Two contact plates in an audio jack, tip and ring, lie one behind the other, and this insulator parts them. Its front face is the datum, and angles are about the jack's axis.

A nylon ring passes through and must stop the insulator from turning. The ring is 8.8 mm across, with six ribs 1.2 mm in diameter centred on that circle, starting at 0 degrees, and 0.3 mm blends at their roots.

The tip plate in front sends two arms rearward past the insulator, at 0 and 180 degrees. They are 6 mm wide, and their bends start 7.0 mm from the axis. Its solder lug, at 135 degrees, starts to bend at 8.6 mm. The ring plate behind has a 12.7 mm disc.

Keep the plates 0.4 mm apart under a lasting clamp of up to 400 N. Make 100,000 a year; our dies cut metal only.

Phenolic laminate, 0.5 mm thick, gives more than the 0.4 mm gap and holds its thickness under the clamp. It is routed from sheet, because the dies do not take laminate.

The outside diameter is 17.2 mm. That ends the wafer at 8.6 mm radius, exactly where the solder lug begins to bend, so the lug needs no notch.

The two arms do need notches. Each is 6.4 mm wide and starts 6.8 mm from the axis, which leaves 0.2 mm at the sides and at the root of the bend. Their inside corners have a 0.6 mm radius for the router.

The centre hole follows the ribbed ring with 0.1 mm of play on its diameters: 8.9 mm, with six lobes of 1.3 mm. The ribs then hold the notches in line with the arms. Between lobe and notch, 1.75 mm of laminate remains.

CAD program (FreeCAD, mm):

```python
"""Middle wafer."""

import math
import FreeCAD as App
import Part
from FreeCAD import Vector

WAFER_T = 0.5
WAFER_D = 17.2
CENTRING_D = 8.8
RIBS, RIB_D, RIB_ROOT_R = 6, 1.2, 0.3  # on the centring ring; they key the tip plate, middle wafer and ring plate
HOLE_PLAY = 0.1
NOTCH_PLAY = 0.4
NOTCH_R = 0.6
TIP_W = 6.0
BEND_R = 1.0
TIP_BOW = [(7.0, 90, BEND_R), (1.0, 45, 12), (1.7, -39, BEND_R)]
TIP_ARMS = [(heading, TIP_W, TIP_BOW) for heading in (0, 180)]


def upright_edges(shape, height):
    """The vertical edges of a prism that stands on the XY plane."""
    return [e for e in shape.Edges if abs(e.CenterOfMass.z - height / 2) < 0.01]


def ribbed(height, play=0):
    """The centring ring's outline, or with play the hole that goes over it."""
    ring_r = (CENTRING_D + play) / 2
    # The first rib is at -X, which puts the ribs' seams inside the ring
    rib = Part.makeCylinder((RIB_D + play) / 2, height, Vector(-CENTRING_D / 2, 0, 0))
    ribs = [rib.rotated(Vector(0, 0, 0), Vector(0, 0, 1), i * 360 / RIBS) for i in range(RIBS)]
    ring = Part.makeCylinder(ring_r, height).multiFuse(ribs).removeSplitter()
    roots = [
        e
        for e in upright_edges(ring, height)
        if abs(math.hypot(e.CenterOfMass.x, e.CenterOfMass.y) - ring_r) < 0.01
    ]
    return ring.makeFillet(RIB_ROOT_R - play / 2, roots)


diameter = WAFER_D
hole = ribbed(WAFER_T, HOLE_PLAY)
keyed_on = TIP_ARMS

part = Part.makeCylinder(diameter / 2, WAFER_T)
for heading, width, legs in keyed_on:
    notch_w = width + NOTCH_PLAY
    notch = Part.makeBox(
        diameter / 2, notch_w, WAFER_T, Vector(legs[0][0] - NOTCH_PLAY / 2, -notch_w / 2, 0)
    )
    notch = notch.makeFillet(NOTCH_R, upright_edges(notch, WAFER_T))
    part = part.cut(notch.rotated(Vector(0, 0, 0), Vector(0, 0, 1), heading))

result = part.cut(hole)
Part.show(result)
```
